- Holds a payload rail in its hanger under a small aircraft, and softens vibration between the two.
- Rail: carbon tube of 10 mm diameter. The owner pushes it through by hand, and friction must then keep it in place.
- Hanger: a plate 3.6 mm thick with a 14 mm hole. On one side of the hole a thicker bar is cut away to a radius of 8.4 mm round the rail's axis.
- A battery tray slides along the rail and may strike this part's end face.
- Four of these carry 1.5 kg; a hard landing puts 50 N on each.
- Fitted without glue or tools.
- 16,000 a year.

Grip, damping and a soft stop together call for rubber. I use EPDM of 40 Shore A, compression moulded and parted at mid-length. It is soft enough for the flanges to strip out of the mould and to squeeze through the hanger's hole.

The bore is 9.8 mm, only 0.2 mm under the rail, so a hand can still slide the rail through. Each mouth opens to 10.2 mm to lead it in.

A groove of 14 mm diameter and 3.6 mm width fits the hanger's plate exactly. The flanges are 16 mm across, so they overlap the hole by 1 mm all round and clear the cut-away bar by 0.4 mm. Each is 2 mm thick and gives the tray a soft face to stop against.

The whole is 7.6 mm long, but only the 3.6 mm within the hanger's plate are pressed between rail and hanger. A landing's 50 N over 10 × 3.6 mm presses with 1.4 MPa, which EPDM bears for that moment.

CAD program (OpenSCAD, mm):

```openscad
// Grommet.

$fn = 96;

RAIL_D = 10;
HANGER_T = 3.6;
GROMMET_SEAT = 14;
GROMMET_D = 16;
GROMMET_L = 7.6;
GROMMET_BORE = RAIL_D - 0.2;  // 40 Shore A: a hand slides the rail through
RIM_FILLET = 1.2;

r = GROMMET_D / 2;
half = GROMMET_L / 2;
groove = HANGER_T / 2;

// Points of a quarter circle, counter-clockwise from angle start.
function quarter(centre, radius, start, steps = $fn / 4) =
    [for (i = [0 : steps]) centre + radius * [cos(start + 90 * i / steps), sin(start + 90 * i / steps)]];

module grommet() {
    rotate_extrude()
        polygon(concat(
            [[GROMMET_BORE / 2, 0.6 - half], [RAIL_D / 2 + 0.1, -half]],
            quarter([r - RIM_FILLET, RIM_FILLET - half], RIM_FILLET, -90),
            [[r, -groove], [GROMMET_SEAT / 2, -groove], [GROMMET_SEAT / 2, groove], [r, groove]],
            quarter([r - RIM_FILLET, half - RIM_FILLET], RIM_FILLET, 0),
            [[RAIL_D / 2 + 0.1, half], [GROMMET_BORE / 2, half - 0.6]]
        ));
}

grommet();
```
